- A 6 mm air tube swings behind a robot's moving platform and ends in a push-in fitting. This part keeps its side load off the fitting's mouth.
- Datum: the platform's axis and ball plane; x runs out through the fitting, y square to it.
- Tube line: starts at x = 44, y = 0, 7 mm under the ball plane; runs toward +y, sloping down 15°. The fitting's mouth is 18.5 mm along it.
- Seat: a flat face 8 mm under the ball plane, with an M3 thread at x = 34.5, y = 24.5. Beside it stands a round rim of 37 mm radius.
- Light load, reversing at every pick, up to 13 g.
- Water and cleaning agent.
- 200 a year.

One screw is all the seat offers, so something else must stop the clip from turning. I let its foot follow the 37 mm rim with 0.2 mm of play. A foot no longer than the eye would be stopped only from turning away from the fitting. Toward the fitting, its near corner would be 5.36 mm from the screw, and the rim is 5.31 mm from it: they would overlap by 0.05 mm, and the screw hole's 0.2 mm of play would let the corner slip past. So the foot runs on along the rim to y = 14, where its corner is 10.5 mm from the screw, and the rim stops it both ways. This toe reaches no farther out than x = 38, to clear the fitting's body.

The foot is 3 mm thick and lies flat under the seat. From it grows an eye on the tube's line, tilted by the same 15°. The eye begins 21 mm from the fitting's bolt, 2.5 mm after the mouth, and is 8 mm long, so the tube enters the fitting straight. Its bore is 6.2 mm and its outside 9.4 mm, cut flat where it would run into the seat.

A tilted eye on a curved foot is awkward to mill, and 200 a year do not pay for a mould. Printed in PA12 powder it needs no tooling, is light and stands the washing.

The model, in build123d:

```python
"""Tube clip. An eye in line with the banjo, the push-in fitting. Its foot lies under the seat and against the rim, which keeps it from turning either way."""

import math
from collections import namedtuple
from build123d import *

Thread = namedtuple("Thread", "d pitch core clear")
M3 = Thread(3, 0.5, 2.5, 3.4)
DISC_R = 37
LOBE_H = 8
AIR_Z = -7
AIR_FLAT = 36.5
BANJO_AXIS = 7.5
BANJO_SLOPE = 15
EYE_D, EYE_BORE = 9.4, 6.2  # the eye before the push-in mouth takes the swinging tube's side load
CLIP_FROM = 21
CLIP_TO = 29
CLIP_FOOT_T = 3
CLIP_PLAY = 0.2
CLIP_SCREW = (34.5, 24.5)
CLIP_TOE = (38, 14)  # the foot runs on along the rim to here, so that it can't turn toward the fitting, and stays clear of the fitting's body


def polar(r, angle):
    return r * math.cos(math.radians(angle)), r * math.sin(math.radians(angle))


def outline(points, plane=Plane.XZ):
    """A closed sketch through the points; a third number is the radius of an arc to that point, positive clockwise."""
    with BuildSketch(plane) as sketch:
        with BuildLine():
            for a, b in zip(points, [*points[1:], points[0]]):
                RadiusArc(a[:2], b[:2], b[2]) if len(b) == 3 else Line(a[:2], b[:2])
        make_face()
    return sketch.sketch


def point_of(d, angle=140):
    return d / 2 / math.tan(math.radians(angle / 2))


def hole_shapes(plane, spots, section):
    with BuildPart(mode=Mode.PRIVATE) as hole:
        revolve(outline(section))
    return [hole.part.solid().moved(plane.location * Pos(spot)) for spot in spots]


def holes(plane, spots, d, depth, pointed=False):
    """Holes from the plane, against its normal."""
    return hole_shapes(plane, spots, [(0, 0), (d / 2, 0), (d / 2, -depth), (0, -depth - pointed * point_of(d))])


def drill(plane, spots, d, depth, pointed=False):
    add(holes(plane, spots, d, depth, pointed), mode=Mode.SUBTRACT)


def facing(z):
    """The plane at that height, looking down."""
    return Plane((0, 0, z), x_dir=(1, 0, 0), z_dir=(0, 0, -1))


def banjo_line():
    """In the brief's datum: z along the tube that leaves the banjo, from its bolt; x outward."""
    return Plane((AIR_FLAT + BANJO_AXIS, 0, AIR_Z), x_dir=(1, 0, 0), z_dir=(0, *polar(1, -BANJO_SLOPE)))


line = banjo_line()
near, far = (s * line.z_dir.Y for s in (CLIP_FROM, CLIP_TO))
with BuildPart() as clip:
    with BuildSketch(Plane.XY.offset(-LOBE_H)):
        with Locations((line.origin.X, near)):
            Rectangle(2 * EYE_D, far - near, align=(Align.MAX, Align.MIN))
        with Locations(CLIP_TOE):
            Rectangle(EYE_D, far - CLIP_TOE[1], align=(Align.MAX, Align.MIN))
        Circle(DISC_R + CLIP_PLAY, mode=Mode.SUBTRACT)
    extrude(amount=-CLIP_FOOT_T)
    with BuildSketch(line.offset(CLIP_FROM)):
        Circle(EYE_D / 2)
    extrude(amount=CLIP_TO - CLIP_FROM)
    split(bisect_by=facing(-LOBE_H))
    drill(line.offset(CLIP_TO + EYE_D), [(0, 0)], EYE_BORE, CLIP_TO)
    drill(Plane.XY.offset(-LOBE_H), [CLIP_SCREW], M3.clear, CLIP_FOOT_T)

result = clip.part
```
